A gantry cutter drives itself along two 6 m floor rails, and this toothed bar, laid end to end along each rail, is what its pinions push against. The pinion has module 2, 20 teeth and a 20° pressure angle, is 24 mm wide, and turns on an upright axis 43 mm from the vertical side of the rail's head, with up to 4.2 kN along the teeth; M6 screws come through the 50 mm head from the far side, with 43.5 mm of steel under their heads. The rails come in sections of about 2 m that will be cut and drilled to suit, the pitch must carry on across every joint, slag and dust fall on everything, and we need 1,440 bars a year.

The pinion's pitch radius is 20 mm, so the pitch line must lie 23 mm from the rail, which makes the bar 25 mm deep to the tooth tips. I make it 20 mm wide. At 4.2 kN the tooth root sees about 4,200/(20 × 2 × 0.485) = 216 MPa, which C45 carries without hardening. The flanks do not: they see about 190 × 2.5 × √(4,200/(20 × 40)) = 1,090 MPa, and soft C45 endures only some 600 MPa, which is reached at 1.3 kN. Left soft they would pit under repeated peak loads, so I have the teeth induction-hardened to 50–55 HRC, good for about 1,150 MPa, down to 1–2 mm below their roots. That bends the bar, so it is straightened afterwards.

The bar is sawn from bright stock, toothed, hardened, straightened and tapped. It spans 159 pitches, 999.03 mm, so two fill a rail section. Each end finishes in half a tooth and is cut 0.3 mm short, so that a gauge piece can set the pitch across the joint instead of the end faces.

Four M6 holes at 250 mm are tapped from behind and stop 3.5 mm short of the tooth roots, in steel that the hardening leaves soft. With M6x55 screws, 11.5 mm of thread engages. At about 9 kN each and a friction of 0.15, the four screws hold 5.4 kN.

The model, in CadQuery:

```python
"""Rail rack. The origin is at one end of the pitch line, halfway up the bar; x runs along the rail and the teeth point to +y. The back, which lies against the rail's head, is at y = -23."""

import math
import cadquery as cq

PITCH = {3: 0.5, 4: 0.7, 5: 0.8, 6: 1, 8: 1.25, 10: 1.5, 12: 1.75, 16: 2}
MODULE = 2
PRESSURE_ANGLE = 20
TOOTH_PITCH = math.pi * MODULE
RACK_TEETH, RACK_DEPTH, RACK_WIDTH = 159, 25, 20
RACK_LENGTH = RACK_TEETH * TOOTH_PITCH
RACK_SHORT = 0.3  # at each end, so that a gauge can set the pitch across a butt
RACK_BACK = MODULE - RACK_DEPTH
RACK_HOLES = [RACK_LENGTH / 2 + 250 * (k - 1.5) for k in range(4)]
RAIL_HEAD = 25
SCREW_D, SCREW_LENGTH = 6, 55
SCREW_SEAT = RACK_BACK - 2 * RAIL_HEAD + 6.5  # the face that the screw heads bear on


def tapped_hole(d, length):
    """A tapped hole at the thread's outside diameter, along +y from the screw's seat. It goes on as a drilled hole with its point."""
    r, pitch = d / 2, PITCH[d]
    thread = length + math.ceil(1.5 * pitch)
    drilled, core = thread + math.ceil(2 * pitch), r - pitch / 2
    return (
        cq.Workplane("XY")
        .polyline([(0, 0), (r, 0), (r, thread), (core, thread), (core, drilled), (0, drilled + 0.6 * core)])
        .close()
        .revolve(360, (0, 0, 0), (0, 1, 0))
    )


def rack_teeth():
    """The bar with its teeth; each end is half a tooth."""
    slope = math.tan(math.radians(PRESSURE_ANGLE))
    tip, root = TOOTH_PITCH / 4 + MODULE * slope, TOOTH_PITCH / 4 - 1.25 * MODULE * slope
    gaps = [
        ((k + 0.5) * TOOTH_PITCH + u, v)
        for k in range(RACK_TEETH)
        for u, v in ((-tip, MODULE), (-root, -1.25 * MODULE), (root, -1.25 * MODULE), (tip, MODULE))
    ]
    return (
        cq.Workplane("XY")
        .workplane(offset=-RACK_WIDTH / 2)
        .polyline([
            (RACK_SHORT, RACK_BACK),
            (RACK_SHORT, MODULE),
            *gaps,
            (RACK_LENGTH - RACK_SHORT, MODULE),
            (RACK_LENGTH - RACK_SHORT, RACK_BACK),
        ])
        .close()
        .extrude(RACK_WIDTH)
    )


def make_rail_rack():
    rack = rack_teeth()  # induction-hardened to 50-55 HRC, down to 1-2 below the roots; then the bar is straightened
    hole = tapped_hole(SCREW_D, SCREW_LENGTH)
    for x in RACK_HOLES:
        rack = rack.cut(hole.translate((x, SCREW_SEAT, 0)))
    return rack


result = make_rail_rack()
```
